Design the saddle behind the thumb's knuckle on a hand exoskeleton glove. It is where the thumb's tendon leaves its sheath. Measure from the knuckle joint, x to the thumb's tip, z out of its back.

- The gloved thumb is round, radius 11.5, growing 0.015 per mm backwards. The saddle is sewn to it.
- A sensing crank swings on a 2 mm pin at x -8, z 19. Its fork is 4.4 wide inside and open to 8 mm from the pin.
- A 12 x 7 x 0.8 sensor board sits round that pin on the thumb's +y side; two 1.4 mm leads leave on the other side.
- The sheath arrives from behind in an end cap, 2.5 across and 5 long. The 0.6 mm tendon goes on to the next saddle at x 0.2, z 15.2. It leaves over a polished steel eyelet glued into the saddle's front mouth, 1.4 across and 8 long, with a 2.6 mm flange 0.4 thick.
- The sheath pushes forward with up to 147 N. A 1 mm cord takes this back to the wrist with one leg on each side, and must slide to even them out.

Indoor use, 20 a year.

The 147 N must pass from end cap to cord without loading the stitches. I put both in one boss, 8.4 mm wide, at the rear of a 4 mm keel. The cord runs through a curved tunnel, 1.3 across on a 6 mm radius, which goes round ahead of the cap's mouth, so it can slide and both legs pull. On each side of the keel the tunnel is an open groove in the boss's front face; the cord pulls back into it.

The cap's shoulder alone would see 147 / 3.3 = 45 MPa, too much for printed PETG, so the cap is also bonded along its 5 mm seat.

The keel carries the tendon level at z 15.7 and ends at x -1, just short of the next saddle. Above it the housing for the sensor board is rounded to 7.75 mm about the pin, inside the crank's fork. Two spouts lead the wires out past the crank's cheek.

Below is a shell 1.6 thick and 22 long, with six 1.2 mm stitch holes. It prints keel up, with support under the sewn face and the spouts, and the pivot is reamed to 2.1.

CAD program (build123d, mm):

```python
"""Thumb base saddle."""

import functools
import math
from collections import namedtuple
from build123d import *

Digit = namedtuple("Digit", "knuckle yaw pitch roll spread bends lengths tip_lug")
FINGERS = {  # the rolls step evenly, so that the fingers shut side by side
    "index": Digit((98, 33, 9), 5, 4, 12, 13, (11, 25, 31), (45, 26, 24), 6),
    "middle": Digit((102, 8, 21), 5, 2, 5, -9, (9, 18, 33), (49, 28, 26), 5),
    "ring": Digit((92, -19, 22), -6, 2, -2, -8, (14, 5, 53), (45, 26, 24), 6),
    "little": Digit((82, -42, 8), -14, 0, -9, -14, (28, 6, 20), (38, 23, 22), 8.5),
}
THUMB = Digit((60, 52, -22), 38, -24, 93, 0, (4, 6), (33, 34), 10)
METACARPAL = 45  # from the thumb's root to its knuckle
PROXIMAL, MIDDLE, DISTAL = (11, 0.02), (10, 0.03), (9.2, 0.03)  # radius at the joint, and its loss a mm
THUMB_BASE, THUMB_PROXIMAL, THUMB_DISTAL = (12.2, 0.015), (11.5, 0.025), (10.7, 0.025)
RUN_D = 2.1
LEAD_IN = 0.3
TONGUE = 4
LINK_W = 8.4
EYE_R = 2.8
MAGNET_D = 4
CRANK_THROAT = 8
SADDLE_T, SADDLE_W, SADDLE_LAND, STITCH_D = 1.6, 15, 0.7, 1.2  # the shell has a land in place of a feather edge
HOUSING_L, HOUSING_TOP = 14, 4.5
MCP_FOOT = (12.5, 20)
PIP_FOOT_BACK = 7  # the second crank stands this far behind the middle joint
MIDDLE_LUG, DIP_FOOT, TIP_LUG_Z = (8, 20), (17.5, 18), 18
THUMB_MCP_FOOT, THUMB_LUG, THUMB_IP_FOOT, THUMB_TIP_LUG_Z = (-8, 19), (16, 21), (26, 18.5), 18
GUIDE_D = 1.45
GUIDE_DROP = 3.3
GUIDE_ROOF = 1.8
EYELET_FLANGE_D = 2.6
BEAK_X, SHORT_BEAK_X, PIP_GUIDE_Z, DIP_GUIDE_Z, TIP_GUIDE_Z, THUMB_TIP_GUIDE_Z = 1.2, 0.2, 16.4, 12.8, 12, 13.5
TIP_SPAN, THUMB_SPAN_X, THUMB_TIP_SPAN, SHEATH_BOSS_L = (3, 15), 9, (6, 23), 8
SLEEVE_SEAT = 2.6
END_CAP_L = 5
CRIMP_SEAT = 4.4
CRIMP_L = 4
BRIDLE_WAY = 1.3
BOLLARD_R = 6
BOLLARD_AT = (1.2, 0, -2)
WIRE_WAY = 1.6
SPOUT_D, SPOUT_Y, SPOUT_AHEAD, SPOUT_BEHIND, SPOUT_AHEAD_DROP, SPOUT_DROP = 3.1, 4.6, 5.8, 5.2, 1, 0.5
HALL_L = 12
HALL_W = 7
HALL_T = 0.8
HALL_R = 1
HALL_PADS_X = -4.5
HALL_ROOM = 1.6
HALL_CHIP_ROOM = 1.9
HALL_ROOM_W = 3.8


def block(x, y, z, mode=Mode.ADD):
    """A box between two values on each axis."""
    with Locations((sum(x) / 2, sum(y) / 2, sum(z) / 2)):
        Box(abs(x[1] - x[0]), abs(y[1] - y[0]), abs(z[1] - z[0]), mode=mode)


def rod(start, end, d, mode=Mode.ADD):
    way = Vector(end) - Vector(start)
    add(Solid.make_cylinder(d / 2, way.length, Plane(start, z_dir=way)), mode=mode)


def hole(start, end, d):
    rod(start, end, d, Mode.SUBTRACT)


def led_hole(start, end, d, through=True):
    """A bore with a lead-in chamfer at its mouth, or at both."""
    hole(start, end, d)
    for a, b in [(start, end), (end, start)][:1 + through]:
        add(Solid.make_cone(d / 2 + LEAD_IN, d / 2, LEAD_IN, Plane(a, z_dir=Vector(b) - Vector(a))), mode=Mode.SUBTRACT)


def pivot(x, z, d, width):
    led_hole((x, width / 2, z), (x, -width / 2, z), d)


def about(width):
    return -width / 2, width / 2


@functools.cache
def hall_room():
    """The recess for a Hall board, with pockets for its chip and its wires on each side of the pin's boss."""
    with BuildPart() as room:
        with BuildSketch():
            RectangleRounded(HALL_L + 0.2, HALL_W + 0.3, HALL_R)
        extrude(amount=HALL_T)
        for side, depth in ((1, HALL_CHIP_ROOM), (-1, HALL_ROOM)):
            block((side * MAGNET_D / 2, side * (HALL_L / 2 - 0.3)), about(HALL_ROOM_W), (HALL_T, HALL_T + depth))
    return room.part


def hall_seat(foot, pads_ahead=False):
    """A Hall board's place in a saddle: flush with the +y side, parts inward."""
    return Pos(foot[0], TONGUE / 2, foot[1]) * Rot(90, 0, 0) * Rot(0, 0, 180 * pads_ahead)


def spouts(pads_ahead, leads=1):
    """Where the leads of a Hall board leave the far side of its housing, as (x, z) from the pivot."""
    x, drop = (SPOUT_AHEAD, SPOUT_AHEAD_DROP) if pads_ahead else (-SPOUT_BEHIND, SPOUT_DROP)
    return [(x, z) for z in (about(WIRE_WAY + 0.4) if leads > 1 else [-drop])]


def sensor_seat(foot, pads_ahead, leads):
    """In a tongue: the recess for a Hall board, and a spout for each of its leads."""
    ways = [[(foot[0] + x, y, foot[1] + z) for y in (-SPOUT_Y, TONGUE / 2 - HALL_T)] for x, z in spouts(pads_ahead, leads)]
    for way in ways:
        rod(*way, SPOUT_D)
    for way in ways:
        led_hole(*way, WIRE_WAY, False)
    add(hall_room().moved(hall_seat(foot, pads_ahead)), mode=Mode.SUBTRACT)


def guide_way(guide):
    """A place in a guide's rear mouth with x along it, and the guide's length."""
    (x0, z0), (x1, z1) = guide
    return Pos(x0, 0, z0) * Rot(0, math.degrees(math.atan2(z0 - z1, x1 - x0)), 0), math.dist(*guide)


def mouths(guide, tip, sheathed):
    """The seats of a guide's eyelets, with z out of the mouth."""
    way, length = guide_way(guide)
    return [way * Rot(0, -90, 0)] * (not sheathed) + [way * Pos(length) * Rot(0, 90, 0)] * (not tip)


def make_saddle(shape, span, guide, feet=(), lug=None, tip=False, sheathed=False):
    """A shell that is stitched to the glove. guide: the tendon's two mouths; feet: (pivot, pads ahead, leads) of each crank; lug: an arch's pivot."""
    r, taper = shape
    x0, x1 = span
    (beak, z0), (_, z1) = guide
    way, length = guide_way(guide)
    along = lambda s: (way * Pos(s)).position
    width = SADDLE_W * r / PROXIMAL[0]
    radius = lambda x: r - taper * x
    cone = lambda more: Solid.make_cone(radius(beak - 1) + more, radius(x1 + 1) + more, x1 - beak + 2, Plane((beak - 1, 0, 0), x_dir=(0, 0, -1), z_dir=(1, 0, 0)))
    with BuildPart() as saddle:
        with BuildSketch():
            with Locations(((x0 + x1) / 2, 0)):
                RectangleRounded(x1 - x0, width, 2)
        extrude(amount=2 * r)
        add(cone(SADDLE_T), mode=Mode.INTERSECT)
        # Sensor housings, rounded so that each crank's web swings past; keel with the tendon's guide; lug
        with BuildSketch(Plane.XZ):
            for (x, z), *_ in feet:
                with BuildSketch(mode=Mode.ADD):
                    with Locations((x, z + HOUSING_TOP)):
                        Rectangle(HOUSING_L, z, align=(Align.CENTER, Align.MAX))
                    with Locations((x, z)):
                        Circle(CRANK_THROAT - 0.25, mode=Mode.INTERSECT)
            Polygon((beak, r / 2), (x1, r / 2), (x1, z1 + GUIDE_ROOF), (beak, z0 + GUIDE_ROOF), align=None)
            if lug:
                x, z = lug
                with Locations(lug):
                    Circle(EYE_R)
                Polygon((x - EYE_R, z), (x - EYE_R, z1), (x1 if tip else x + EYE_R, z1), (x1 if tip else x + EYE_R, z1 + GUIDE_ROOF), (x + EYE_R, z), align=None)
        extrude(amount=TONGUE / 2, both=True)
        if len(feet) == 2:
            # A bridge between the housings, with a trench for the wires from board to board
            (rear, z), (front, _) = feet[0][0], feet[1][0]
            block((rear + HOUSING_L / 2, front - HOUSING_L / 2), (-TONGUE / 2, (LINK_W if front - rear > 1.5 * HOUSING_L else TONGUE) / 2), (r / 2, z + HOUSING_TOP - 2))
            block((rear - HALL_PADS_X, front + HALL_PADS_X), about(WIRE_WAY), (z + 0.6, z + HOUSING_TOP), Mode.SUBTRACT)
        if sheathed:
            block((x0, x0 + SHEATH_BOSS_L - 1.5), about(LINK_W), (r / 2, z0 + 2.5))
            led_hole(along(0), along(END_CAP_L), SLEEVE_SEAT, False)
            with Locations(way * Pos(BOLLARD_AT) * Rot(0, 0, 180)):
                Torus(BOLLARD_R, BRIDLE_WAY / 2, mode=Mode.SUBTRACT)
        if tip:
            rod(along(length - CRIMP_L - 1.5), along(length + LEAD_IN), CRIMP_SEAT + 2.2)
            led_hole(along(length + LEAD_IN), along(length - CRIMP_L), CRIMP_SEAT, False)
        add(cone(0), mode=Mode.SUBTRACT)
        split(bisect_by=Plane.XY.offset(math.sqrt(radius((x0 + x1) / 2) ** 2 - width ** 2 / 4) + SADDLE_LAND))
        hole(along(-1), along(length + 1), GUIDE_D)
        for mouth in mouths(guide, tip, sheathed):
            hole(mouth.position, (mouth * Pos(0, 0, 1)).position, EYELET_FLANGE_D + 0.2)
        if lug:
            pivot(*lug, RUN_D, TONGUE)
        for foot, ahead, leads in feet:
            sensor_seat(foot, ahead, leads)
            led_hole((foot[0], -TONGUE / 2, foot[1]), (foot[0], TONGUE / 2, foot[1]), RUN_D, False)
        for x in (x0 + 2.6, (x0 + x1) / 2, x1 - 2.6):
            for side in (1, -1):
                hole((x, 0, 0), Vector(x, 0, r + 3).rotate(Axis.X, side * 28), STITCH_D)
    return saddle.part


def pip_foot(length):
    return length - PIP_FOOT_BACK, MCP_FOOT[1]


def behind(foot):
    return foot[0] - HOUSING_L / 2


def ahead_of(foot):
    return foot[0] + HOUSING_L / 2


def under(foot, *xs):
    """Places in a guide that runs level under a crank's pivot."""
    return tuple((x, foot[1] - GUIDE_DROP) for x in xs)


def proximal_saddle(finger):
    second = pip_foot(FINGERS[finger].lengths[0])
    span = behind(MCP_FOOT), ahead_of(second)
    return Saddle(PROXIMAL, span, under(MCP_FOOT, *span), ((MCP_FOOT, True, 1), (second, False, 1)))


Saddle = namedtuple("Saddle", "shape span guide feet lug tip sheathed", defaults=((), None, False, False))
THUMB_BASE_SPAN = behind(THUMB_MCP_FOOT) - SHEATH_BOSS_L, ahead_of(THUMB_MCP_FOOT)
SADDLES = {
    "Proximal saddle": proximal_saddle("index"),
    "Long proximal saddle": proximal_saddle("middle"),
    "Short proximal saddle": proximal_saddle("little"),
    "Middle saddle": Saddle(MIDDLE, (MIDDLE_LUG[0] - 4, ahead_of(DIP_FOOT)), ((BEAK_X, PIP_GUIDE_Z), (ahead_of(DIP_FOOT), DIP_GUIDE_Z)), ((DIP_FOOT, False, 1),), MIDDLE_LUG),
    "Tip saddle": Saddle(DISTAL, TIP_SPAN, ((SHORT_BEAK_X, DIP_GUIDE_Z), (TIP_SPAN[1], TIP_GUIDE_Z)), (), (FINGERS["index"].tip_lug, TIP_LUG_Z), True),
    "Thumb base saddle": Saddle((THUMB_BASE[0] - THUMB_BASE[1] * METACARPAL, THUMB_BASE[1]), THUMB_BASE_SPAN, under(THUMB_MCP_FOOT, *THUMB_BASE_SPAN), ((THUMB_MCP_FOOT, False, 2),), sheathed=True),
    "Thumb saddle": Saddle(THUMB_PROXIMAL, (THUMB_SPAN_X, ahead_of(THUMB_IP_FOOT)), under(THUMB_IP_FOOT, SHORT_BEAK_X, ahead_of(THUMB_IP_FOOT)), ((THUMB_IP_FOOT, False, 1),), THUMB_LUG),
    "Thumb tip saddle": Saddle(THUMB_DISTAL, THUMB_TIP_SPAN, (*under(THUMB_IP_FOOT, BEAK_X), (THUMB_TIP_SPAN[1], THUMB_TIP_GUIDE_Z)), (), (THUMB.tip_lug, THUMB_TIP_LUG_Z), True),
}

result = make_saddle(*SADDLES['Thumb base saddle'])
```
